A toy robot's upper body climbs a fixed column, which is yours. Datum: column axis x = y = 0, y astern, z up from the floor.

The base holds the foot in a pocket of x ±10.1, y ±5.1, from z 66 to 103. Beside the pocket runs a shelf, z 68.2 to 70.2, y -10 to 9, which must fix the height; above and below it, up to z 75, there is room to x ±15 and y -8.5 to 7.5. The moving frame slides past with its faces at x ±10.3 and y ±5.25; those at y ±5.25 reach in only to x ±7.9.

A 12-tooth pinion, module 1, profile shift 0.3, turns about an x axis at y -18.8 and travels from z 150 to 172. Its face spans x -7.7 to -2.8; other gears fill the space from x -3.1 upward. The frame's stops come down to z 188, and up to z 144 just ahead of the column. A screw post of the frame, 8.8 mm across at y -12.5, comes down to z 181.6.

The pinion pushes with up to 24 N. 50,000 a year, indoors, greased.

The pinion meets the column on its front, so everything is arranged to pull out of the mould along y. The piece is injection moulded ABS: a channel 20 × 10 mm, open astern, with 2 mm walls and three cross webs. The rack's teeth point along the pull and need no slide.

The rack is about 3.5 mm wide, from x -7.4 to -3.9. That keeps it under the pinion and 0.8 mm from the neighbouring gears. It runs from z 144 to 180, 6 mm past the pinion's axis at the lower end of travel and 8 mm at the upper; its ten teeth stand between z 147.4 and 178. At 24 N a tooth sees about 24 / (3.4 × 1 × 0.4) = 18 MPa, which ABS carries.

Two flanges at the foot reach out to x ±12.5, one below the shelf and one above it, with 0.05 mm to spare at each. The column's top at z 188 and the rack's foot at z 144 serve as the end stops.

CAD program (build123d, mm):

```python
"""Column. A channel, open astern, with the rack on its front and two flanges at its foot."""

import math
from build123d import *

SIDE = Plane.YZ
FRONT = Plane.XZ
RIB_DRAFT = 0.6  # degrees, on channel, flanges, webs and the rack's sides
COLUMN_HALF, COLUMN_Y, COLUMN_FOOT, COLUMN_TOP = 10, (-5, 5), 66, 188
SHELF_Z = (68.2, 70.2)
RACK_X, RACK_Z = (-7.4, -3.9), (144, 178)  # clear of the lift's other gears at full side play
COARSE = 1
PRESSURE = math.radians(20)
SHIFT = 0.3  # the pinion's profile shift
PINION_Z = 12
TRANSFER = (-18.8, 158)


def rect(u0, u1, v0, v1):
    return ((u0, v0), (u1, v0), (u1, v1), (u0, v1))


def shrunk(outline, by):
    """The outline with every side moved in."""
    points = [Vector(p) for p in outline]
    turn = math.copysign(90, sum(a.cross(b).Z for a, b in zip(points, points[1:] + points[:1])))
    inward = [(b - a).normalized().rotate(Axis.Z, turn) for a, b in zip(points, points[1:] + points[:1])]
    return [tuple(p + (m + n) * by / (1 + m.dot(n)))[:2] for p, m, n in zip(points, inward[-1:] + inward, inward)]


def slope(length, draft):
    return abs(length) * math.tan(math.radians(draft))


def prism(plane, start, end, outline, draft=0):
    """An outline extruded from one offset of the plane to another; draft narrows it toward the end."""
    with BuildPart() as feature:
        with BuildSketch(plane.offset(start)):
            Polygon(*outline, align=None)
        if draft:
            with BuildSketch(plane.offset(end)):
                Polygon(*shrunk(outline, slope(end - start, draft)), align=None)
            loft(ruled=True)
        else:
            extrude(amount=end - start, dir=plane.z_dir)
    return feature.solid()


def rack_line():
    """The y of the rack's pitch line."""
    return TRANSFER[0] + COARSE * (PINION_Z / 2 + SHIFT)


(front, back), pitch, line = COLUMN_Y, math.pi * COARSE, rack_line()
lean, tooth = slope(back - front, RIB_DRAFT), []
for k in range(math.ceil((RACK_Z[0] + 1.6 - TRANSFER[1]) / pitch), math.floor((RACK_Z[1] - TRANSFER[1]) / pitch) + 1):
    for depth, side in ((1.15, -1), (-0.9, -1), (-0.9, 1), (1.15, 1)):
        tooth.append((line + depth * COARSE, TRANSFER[1] + k * pitch + side * (pitch / 4 - 0.06 + depth * COARSE * math.tan(PRESSURE))))
with BuildPart() as column:
    add(prism(FRONT, -back, -front, rect(-COLUMN_HALF, COLUMN_HALF, COLUMN_FOOT, COLUMN_TOP), RIB_DRAFT))
    for low, high in ((COLUMN_FOOT, SHELF_Z[0] - 0.05), (SHELF_Z[1] + 0.05, SHELF_Z[1] + 2.2)):
        add(prism(FRONT, -back, 2 - front, rect(-COLUMN_HALF - 2.5, COLUMN_HALF + 2.5, low, high), RIB_DRAFT))
    add(prism(FRONT, -back, -front - 2, rect(2 - COLUMN_HALF, COLUMN_HALF - 2, COLUMN_FOOT + 2, COLUMN_TOP - 2), RIB_DRAFT), mode=Mode.SUBTRACT)
    add([prism(FRONT, -front - 1, 0.5 - back, rect(lean - COLUMN_HALF + 1, COLUMN_HALF - lean - 1, z, z + 1.3), RIB_DRAFT) for z in (100, 126, 152)])
    blade = prism(FRONT, -front - 1, 1 - line, rect(RACK_X[0] - 0.05, RACK_X[1] + 0.05, RACK_Z[0] - 0.05, RACK_Z[1] + 2), RIB_DRAFT)
    add(blade & prism(SIDE, -10, 0, ((front + 1, RACK_Z[0] - 1), (tooth[0][0], RACK_Z[0] - 1), *tooth, (tooth[0][0], RACK_Z[1] + 3), (front + 1, RACK_Z[1] + 3))))

result = column.part
```
